In a screw-driven axis the ball nut sits in a carrier that is screwed to the moving carriage. The nut must run at exactly the screw's height, so the gap between the two aluminium faces is made up at assembly with a spacing piece.

- Gap to fill: 0.4 to 0.6 mm, found by measuring each axis.
- Each piece lies under two M5 screws 17 mm apart, tightened to 5 N m.
- Thrust passes through the joint by friction, up to 1,020 N for each piece.
- Along the screw line the next piece is centred 28 mm away; beside it the nearest wall is 4.3 mm from the line.
- Dry, lightly greased surroundings.
- Eight to a robot, 2,400 a year, the same for all axes.

A flat strip does the job, 27 × 8 mm with two 5.5 mm holes at 17 mm. That leaves 1 mm to the next shim in the row and 0.3 mm to the wall beside it.

It is cut by laser from stainless 304 sheet. The outline stays the same while the thickness varies, so a fitter picks from a few sheet gauges between 0.4 and 0.6 mm, 0.5 mm being nominal. No tool is needed for any of them. Tumbling takes off the burr, which would otherwise falsify the height.

Two M5 screws at 5 N m clamp with about 10,000 N. At a friction of 0.15 they hold 1,500 N against the 1,020 N asked. That takes clean, dry faces: with grease between them friction can fall to about 0.1, and the 1,000 N then held is too little. So the fitter wipes the shim and both aluminium faces free of grease before the joint is closed. Spread over the strip's 168 mm², the clamping is about 60 MPa on average, which steel and aluminium both bear.

CAD program (build123d, mm):

```python
"""Carrier shim, the same for all axes."""

from dataclasses import dataclass
from functools import cache
from types import SimpleNamespace as Sizes
from build123d import *

CLEARANCE = {3: 3.4, 4: 4.5, 5: 5.5, 6: 6.6, 8: 9}
COUNTERBORE = {4: 7.5, 5: 9.5, 6: 11, 8: 14}
LEAD_IN = 0.5
PIN_SLOT = 1
SHIM = Sizes(long=27, wide=8, thick=0.5, pitch=17, spacing=28)  # chosen from 0.4 to 0.6, so that the nut runs free beside the fixed bearings
UP = (0, 0, 1)
SIDES = -1, 1
BELOW = Align.CENTER, Align.CENTER, Align.MAX


@dataclass(frozen=True)
class Holes:
    """Like holes in one face. way: out of that face; depth: of the full diameter d."""
    name: str
    way: tuple
    at: list
    d: float
    depth: float
    through: bool = False
    kind: str = "drilled"  # or tapped, reamed, milled, bored, slot
    thread: float = 0
    pitch: float = 0
    thread_depth: float = 0
    counterbore: tuple = (0, 0)
    mouth: float = 0  # across the countersink or lead-in
    along: tuple = ()  # a slot's direction
    flat: bool = False  # its floor has no drill point


def clear(name, way, at, size, depth, sunk=0):
    return Holes(name, way, at, CLEARANCE[size], depth, True, counterbore=(COUNTERBORE[size], sunk) if sunk else (0, 0))


def table(*groups):
    return {holes.name: holes for holes in groups if holes}


def drill(holes):
    """Cuts a table of holes into the part that is being built."""
    for h in holes.values():
        if h.kind == "slot":
            mouth = Plane(h.at[0], x_dir=h.along, z_dir=h.way)
            for wide, depth, taper in ((h.d, h.depth, 0), (h.mouth, LEAD_IN, 45)):
                with BuildSketch(mouth) as slot:
                    SlotCenterToCenter(PIN_SLOT, wide)
                extrude(slot.sketch, -depth, taper=taper, mode=Mode.SUBTRACT)
            continue
        with Locations(*[Plane(point, z_dir=h.way) for point in h.at]):
            for d, depth in ((h.d, h.depth), (h.thread, h.thread_depth), h.counterbore):
                if d:
                    Cylinder(d / 2, depth, align=BELOW, mode=Mode.SUBTRACT)
            if h.mouth:
                Cone(h.d / 2, h.mouth / 2, (h.mouth - h.d) / 2, align=BELOW, mode=Mode.SUBTRACT)


def outline(corners):
    """A face through corners (u, v) or (u, v, radius)."""
    with BuildSketch() as sketch:
        Polygon(*[c[:2] for c in corners], align=None)
        for u, v, r in (c for c in corners if len(c) == 3):
            fillet(sketch.vertices().sort_by_distance((u, v, 0))[0], r)
    return sketch.face()


def shim_outline():
    return rectangle(-SHIM.long / 2, SHIM.long / 2, SHIM.wide)


def shim_holes():
    return table(clear("screws", UP, [(side * SHIM.pitch / 2, 0, SHIM.thick) for side in SIDES], 5, SHIM.thick))


@cache
def make_carrier_shim():
    return flat_plate(shim_outline(), SHIM.thick, shim_holes())


def rectangle(x0, x1, wide, r=1):
    return outline([(x0, -wide / 2, r), (x1, -wide / 2, r), (x1, wide / 2, r), (x0, wide / 2, r)])


def flat_plate(face, thick, holes):
    with BuildPart() as part:
        extrude(face, thick, dir=UP)
        drill(holes)
    return part.part


result = make_carrier_shim()
```
